Three visible feet carry a 1.25 kg ornamental automaton on a polished table; 900 are needed a year. Each sits under a 2 mm base plate at a 3.2 mm hole, and directly above the hole stands a 5 mm steel support rod with an M3 thread 6 mm deep, which the foot must hold down on the plate. A winding key hangs 16.7 mm below the plate's underside and may not touch the table. When somebody slides the product, one foot can see the full 12 N sideways at table level.

The foot is a round ornament with a thread, so I turn it in one piece from free-cutting brass bar.

It's 19 mm high, which keeps the key 2.3 mm off the table. The outline is a ball of 8.6 mm, a bead and a 9 mm collar. The ball's lower edge is rounded, so it slides without a sharp rim.

The M3 stud is 7 mm long: 2 mm pass the plate and 5 mm enter the support, so one part clamps plate and support together. A relief of 2.3 mm diameter under the thread lets the collar seat flat.

A 12 N scrape gives 12 × 19 = 228 N mm. The collar's edge, 4.5 mm from the axis, turns that into 51 N in the stud, or 12 MPa at the relief.

CAD program (FreeCAD, mm):

```python
"""Foot."""

import math

import FreeCAD as App
import Part
from FreeCAD import Vector

PLATE_Z = 19


def outline(points):
    """A closed outline; a third number rounds that corner."""
    corners = [Vector(p[0], p[1], 0) for p in points]
    bends = []
    for i, (x, y, *radius) in enumerate(points):
        corner = corners[i]
        if radius:
            r = radius[0]
            back = (corners[i - 1] - corner).normalize()
            ahead = (corners[(i + 1) % len(corners)] - corner).normalize()
            inward = (back + ahead).normalize()
            angle = back.getAngle(ahead) / 2
            start = corner + back * (r / math.tan(angle))
            middle = corner + inward * (r / math.sin(angle) - r)
            end = corner + ahead * (r / math.tan(angle))
            bends.append((start, middle, end))
        else:
            bends.append((corner,))
    edges = []
    for i, bend in enumerate(bends):
        if len(bend) == 3:
            edges.append(Part.Arc(*bend).toShape())
        following = bends[(i + 1) % len(bends)]
        edges.append(Part.LineSegment(bend[-1], following[0]).toShape())
    return Part.Face(Part.Wire(edges))


def half(profile):
    return outline(profile).rotated(Vector(0, 0, 0), Vector(1, 0, 0), 90)


FOOT_STUD, FOOT_RELIEF = 7, 2.3  # M3 stud
FOOT = [(0, 0), (4.3, 0, 3), (4.3, 6.3, 2), (2.7, 7.3, 0.6), (2.7, 9, 0.6), (4.2, 10.2, 0.8), (4.2, 12.5, 0.8), (3.2, 13.5, 0.6), (3.2, 16.5, 0.6), (4.5, 17.5), (4.5, PLATE_Z),
        (FOOT_RELIEF / 2, PLATE_Z), (FOOT_RELIEF / 2, PLATE_Z + 0.9), (1.5, PLATE_Z + 0.9), (1.5, PLATE_Z + FOOT_STUD - 0.4), (1.1, PLATE_Z + FOOT_STUD), (0, PLATE_Z + FOOT_STUD)]

foot = half(FOOT).revolve(Vector(0, 0, 0), Vector(0, 0, 1), 360)

result = foot
Part.show(result)
```
